Rear half of the shoulder cap that joins a toy robot's right arm to its body. From the shoulder's centre: x outward, z up, y back from the joint with the front half; in mm.
- The shoulder axle drives the cap by an 11 mm square head, x -9.1 to -7.3. A 10 mm hub follows inward. The body's bearing ring is at x -11.15.
- The upper arm's stem, 9 mm square, turns about y from hanging to straight out. The cap must stop it at both ends.
- A 1.5 mm thick O-ring of 4 mm bore, between the stem's face and this part, brakes it when squeezed by about a quarter.
- The front half has a centre pin, about 4.1 mm at its end at y 6.35, with a pilot hole for a 2 mm thread-forming screw from behind, and a 1.8 mm pin at x -2, z 9.8.
- Torque test: 0.34 N m about either axis.
- 100,000 a year.

The cap is a visible shell and a joint at once, so it is a moulded ABS half with 1.6 mm walls and the joint's faces inside it.

A pocket takes the axle's square head with 0.07 on each side at the parting face, where it is 11.15 mm high, and by its draft with 0.04 at y 3.5, where the head's 2 mm corners begin. It drives the cap without a fastener and is trapped when the halves close. The inner wall has a half hole for the hub and ends 0.15 short of the bearing ring.

The stem swings in a slot whose ends are the stops, 4.53 from the centre, against the stem's 4.5. With the arm out, the slot's end bears about 10 mm from the pin, so 0.34 N m is 34 N, shared by the two halves. The slot's edges lean 3 degrees, so the mould's steel can shut off there.

A 7.4 boss ends at y 5.65. That leaves 1.15 for the O-ring, a squeeze of 23 %. The same boss takes the end of the centre pin 0.7 deep and carries the screw's head, so one screw closes the cap.

The part in CadQuery (millimetres):

```python
"""Right cap back. The left one is drawn, with x outward, and mirrored at the end, so in the result outward is -x."""

import math
import cadquery as cq

THIN_WALL = 1.6
SKIN_DRAFT, CORE_DRAFT = 2.0, 0.6
SHUT_OFF = 3  # the lean of a window's edge, where the core shuts on the cavity
GRIP = 2.8  # a seat or a pin that must fit is plain for this length, and drafted beyond
SLIP = 0.06
CLOSE = 0.1  # running play of the hub in its hole, on the diameter
SMALL = dict(d=2.0, well=4.2, seat=1.9)
SPIGOT = 0.7  # each boss stands this far into the other half
CAP = [(-13, -11, -2, 9, 2.5, 3), (-8, -11, 5, 11.5, 2.5, 4), (-1, -11, 9.7, 12.3, 2.5, 4), (8, -11, 10.7, 12.3, 2.5, 4), (12, -11, 8, 10.5, 2.5, 4), (14, -10, 4.5, 8, 2.5, 3)]
CAP_PAD, CAP_STEP = [(-8, -4), (1, -3.5), (4.5, 1), (4.5, 7.5), (2, 9.5), (-8, 9.5)], [(-9.2, -7.5), (1.5, -6), (6.8, 0.3), (6.8, 8.6), (3.3, 11.4), (-9.2, 11.4)]
CAP_PIN, STEM = (-2, 9.8), 4.5
ARM_PIN = 4.3
RING_SQUEEZED = 1.15
AXLE_HEAD = 11
AXLE_FACE = -9.1
AXLE_HEAD_THICK = 1.8
LEVER_HUB = 10


def tan(angle):
    return math.tan(math.radians(angle))


def rect(a0, a1, s0, s1):
    return [(a0, s0), (a1, s0), (a1, s1), (a0, s1)]


def inset(points, by):
    """A counter-clockwise polygon with every side moved inward."""
    out = []
    for p, q, r in zip(points[-1:] + points, points, points[1:] + points[:1]):
        m, n = (cq.Vector(u[1] - v[1], v[0] - u[0]).normalized() for u, v in ((p, q), (q, r)))
        shift = (m + n) * (by / (1 + m.dot(n)))
        out.append((q[0] + shift.x, q[1] + shift.y))
    return out


def slab(shape, y0, y1, draft, r=0):
    """A prism with this outline, its corners rounded by r, at y0, which narrows by the draft toward y1."""
    wires = []
    for y, by in ((y0, 0), (y1, abs(y1 - y0) * tan(draft))):
        outline = cq.Wire.makePolygon([cq.Vector(a, y, s) for a, s in inset(shape, r or by)], close=True)
        wires.append(outline.offset2D(r - by)[0] if r else outline)
    return cq.Workplane(obj=cq.Solid.makeLoft(wires, True))


def peg(at, d, y0, y1, draft=0):
    """A round post, d across at y0, which narrows by the draft toward y1."""
    base, along, length = cq.Vector(at[0], y0, at[1]), cq.Vector(0, 1, 0), y1 - y0
    if draft:
        return cq.Workplane(obj=cq.Solid.makeCone(d / 2, d / 2 - length * tan(draft), length, base, along))
    return cq.Workplane(obj=cq.Solid.makeCylinder(d / 2, length, base, along))


def through(rows, s):
    """The row at s, on curves that pass through the given rows and never overshoot them."""
    s = min(max(s, rows[0][0]), rows[-1][0])
    k = min(sum(r[0] <= s for r in rows), len(rows) - 1) - 1
    rate = lambda i: [(v - u) / (rows[i + 1][0] - rows[i][0]) for u, v in zip(rows[i], rows[i + 1])]
    slope = lambda i: [2 * p * q / (p + q) if p * q > 0 else 0 for p, q in zip(rate(max(i - 1, 0)), rate(min(i, len(rows) - 2)))]
    step = rows[k + 1][0] - rows[k][0]
    t = (s - rows[k][0]) / step
    return [(1 + 2 * t) * (1 - t) ** 2 * a + t * (1 - t) ** 2 * step * p + t * t * (3 - 2 * t) * b + t * t * (t - 1) * step * q for a, b, p, q in zip(rows[k], rows[k + 1], slope(k), slope(k + 1))]


def bspline(poles):
    """The cubic B-spline with these poles and evenly spaced knots, drawn through its points at the knots."""
    mid = poles[2:-2]
    points = [
        poles[0],
        (poles[1] * 3 + poles[2] * 7 + poles[3] * 2) * (1 / 12),
        *((p + q * 4 + r) * (1 / 6) for p, q, r in zip(mid, mid[1:], mid[2:])),
        (poles[-4] * 2 + poles[-3] * 7 + poles[-2] * 3) * (1 / 12),
        poles[-1],
    ]
    tangents = [(poles[1] - poles[0]) * 3, (poles[-1] - poles[-2]) * 3]
    return cq.Edge.makeSpline(points, tangents=tangents, parameters=[float(k) for k in range(len(points))], scale=False)


def hull(rows, wall=0.0, soft=2.0, crown=0.08, count=14):
    """One half of a sculpted link, lofted through its rows, with bevels rounded over soft and a crowned face.
    With a wall it is the room inside, which runs past the parting face; a negative wall grows it."""
    lean, floor = tan(SKIN_DRAFT), -1.5 * bool(wall)

    def sides(s):
        _, a0, a1, h, b0, b1 = through(rows, s)
        h -= crown * (a1 - a0 - b0 - b1) / 2
        points = [cq.Vector(a, v) for a, v in ((a0, 0), (a0 + lean * (h - b0), h - b0), (a0 + b0, h), (a1 - b1, h), (a1 - lean * (h - b1), h - b1), (a1, 0))]
        return [(cq.Vector(u.y - v.y, v.x - u.x).normalized(), (u + v) * 0.5) for u, v in zip(points, points[1:])]

    def cross(m, d, n, e):
        return cq.Vector(d * n.y - e * m.y, m.x * e - n.x * d) * (1 / (m.x * n.y - m.y * n.x))

    def polygon(s):
        near = [(sides(round(s + wall * f, 2)), wall * math.sqrt(1 - f * f)) for f in (-0.95, -0.8, -0.6, -0.3, 0, 0.3, 0.6, 0.8, 0.95)]
        lines = [(n, (min if wall > 0 else max)(n.dot(there[k][1]) - by for there, by in near)) for k, (n, _) in enumerate(sides(round(s, 2)))]
        lines = [(cq.Vector(0, -1), -floor), *lines, (cq.Vector(0, -1), -floor)]
        for k in (2, 4):  # a bevel keeps some width
            lines[k] = lines[k][0], min(lines[k][1], lines[k][0].dot(cross(*lines[k - 1], *lines[k + 1])) - 0.35)
        points = [cross(*u, *v) for u, v in zip(lines, lines[1:])]
        return [*points[:3], (points[2] + points[3]) * 0.5 + cq.Vector(0, crown * (points[3].x - points[2].x) / 2), *points[3:]]

    def flank(p, q):
        return p + (q - p) * min(soft / (q - p).Length, 1 / 3)

    def section(s):
        points = polygon(s)
        poles = [points[0], *(v for p, q, r in zip(points, points[1:], points[2:]) for v in (flank(q, p), q, flank(q, r))), points[-1]]
        shear = lean * (max(0, 1 - (s - first) / 4) - max(0, 1 - (last - s) / 4))  # the end faces have draft too
        poles = [cq.Vector(p.x, p.y, s + shear * p.y) for p in poles]
        return cq.Wire.assembleEdges([bspline(poles), cq.Edge.makeLine(poles[-1], poles[0])])

    first, last = rows[0][0] + wall, rows[-1][0] - wall
    fine = [first + (last - first) * k / 60 for k in range(61)]
    shapes = [polygon(s) for s in fine]
    run = [0]
    for u, v in zip(shapes, shapes[1:]):
        run.append(run[-1] + math.hypot(fine[1] - fine[0], 1.5 * max((p - q).Length for p, q in zip(u, v))))
    sections = []
    for at in (run[-1] * k / (count - 1) for k in range(count)):
        k = min(sum(r <= at for r in run), 60) - 1
        sections.append(section(fine[k] + (fine[1] - fine[0]) * (at - run[k]) / (run[k + 1] - run[k])))
    return cq.Workplane(obj=cq.Solid.makeLoft(sections))


def patch(shape, proud, r=1.0, base=2):
    """A raised panel that follows the skin."""
    return hull(CAP, -proud).intersect(slab(shape, base, 32, CORE_DRAFT, r))


CHEEK = STEM + RING_SQUEEZED  # the faces of the cap's bosses


def make_left_cap_back():
    key = AXLE_HEAD / 2 + 0.1
    pocket = slab(rect(-10.5, AXLE_FACE + AXLE_HEAD_THICK + 1.3, -key - 1.1, key + 1.1), -2, 15, -CORE_DRAFT).cut(
        slab(rect(-12, AXLE_FACE + AXLE_HEAD_THICK + 0.15, -key, key), -2.5, 16, CORE_DRAFT)
    )
    room = (
        hull(CAP, THIN_WALL)
        .cut(pocket)
        .cut(peg((0, 0), 7.4, CHEEK, 15, -CORE_DRAFT))
        .cut(peg(CAP_PIN, 3.8, -2, 15, -CORE_DRAFT))
    )
    half = hull(CAP).union(patch(CAP_STEP, 0.4)).union(patch(CAP_PAD, 0.8)).cut(room)

    hub_hole = cq.Workplane("YZ", origin=(-12, 0, 0)).circle((LEVER_HUB + CLOSE) / 2).extrude(AXLE_FACE + 12)
    half = half.cut(hub_hole)
    half = half.cut(slab(rect(-STEM - 0.03, 14, -16, STEM + 0.03), STEM + 0.3, -1, -SHUT_OFF))  # the upper arm's slot, whose ends are its stops

    half = half.cut(peg(CAP_PIN, 1.8 + SLIP, 0, GRIP).union(peg(CAP_PIN, 1.8 + SLIP, GRIP, 8, CORE_DRAFT)))
    half = half.cut(peg((0, 0), ARM_PIN - 0.1, 0, CHEEK + SPIGOT))

    # a well for the screw's head, and a hole for its shank
    floor = CHEEK + SMALL["seat"]
    half = half.cut(peg((0, 0), SMALL["well"], floor, 34, -CORE_DRAFT))
    return half.cut(peg((0, 0), SMALL["d"] + 0.2, floor - 2.6, floor + 0.5))


result = make_left_cap_back().mirror("YZ")
```
